Each rod of a picking robot rides on steel balls in open aluminium cups. Something must run between ball and cup without lubrication, and be replaceable on site.

- Ball: 17.9 mm, hardened and ground.
- Cup: spherical, 20 mm across, with a straight wall that runs on 2 mm past the centre to the mouth. A 4 mm hole leads from its bottom to the outside, 14 mm from the centre.
- Load: up to 2500 N at right angles to the cup's axis, and 250 N along it from springs.
- The ball rocks through up to 49° to each side, many times a minute.
- It must stay in the cup when the ball is pulled out.
- Daily washing, 0 to 45 °C.
- 2400 a year, plus spares.

Acetal slides dry on steel and takes up little water. As a wear part needed by the thousand, the liner is moulded, parted at its mouth.

The shell is 1 mm thick and fills the space between an 18 mm bore and the 20 mm cup. The aluminium backs it right up to the mouth, so the plastic is squeezed and not bent. Against the 2500 N side load it offers half a disc of 18 mm, 127 mm², so the mean pressure is 20 MPa.

A peg of 4.1 mm is pressed into the cup's 4 mm hole and keeps the liner in place when the ball comes out. It ends 0.3 mm below the outside, where a punch can push it back. The peg is hollow, 2.4 mm, so its wall is close to the shell's and does not sink. A 0.5 mm chamfer at the mouth leads the ball in.

The part in build123d (millimetres):

```python
"""Cup liner. A thin shell that the cup backs right up to its mouth."""

import math
from build123d import *

LEAD_IN = 0.5
BALL_D = 18
CUP_D = 20
CUP_FACE = 2
PEG_D, PEG_GRIP, PEG_BORE, PEG_END = 4, 0.1, 2.4, 13.7  # the liner's hollow peg is pressed into a hole through the cup, by which a punch pushes it out


def section(points):
    """Half section of a turned shape from (r, z); a third number is the radius of the arc that ends there."""
    with BuildSketch(Plane.XZ) as half:
        with BuildLine():
            for a, b in zip(points, [*points[1:], points[0]]):
                if len(b) > 2:
                    RadiusArc(a[:2], b[:2], b[2])
                else:
                    Line(a[:2], b[:2])
        make_face()
    return half.sketch


r, cup, peg, bore = BALL_D / 2, CUP_D / 2, (PEG_D + PEG_GRIP) / 2, PEG_BORE / 2
outside = [(bore, -PEG_END), (peg - 0.2, -PEG_END), (peg, 0.5 - PEG_END), (peg, -math.sqrt(cup**2 - peg**2)), (cup, 0, -cup), (cup, CUP_FACE)]
inside = [(r + LEAD_IN, CUP_FACE), (r, CUP_FACE - LEAD_IN), (r, 0), (bore, -math.sqrt(r**2 - bore**2), r)]
with BuildPart() as liner:
    revolve(section(outside + inside), Axis.Z)

result = liner.part
```
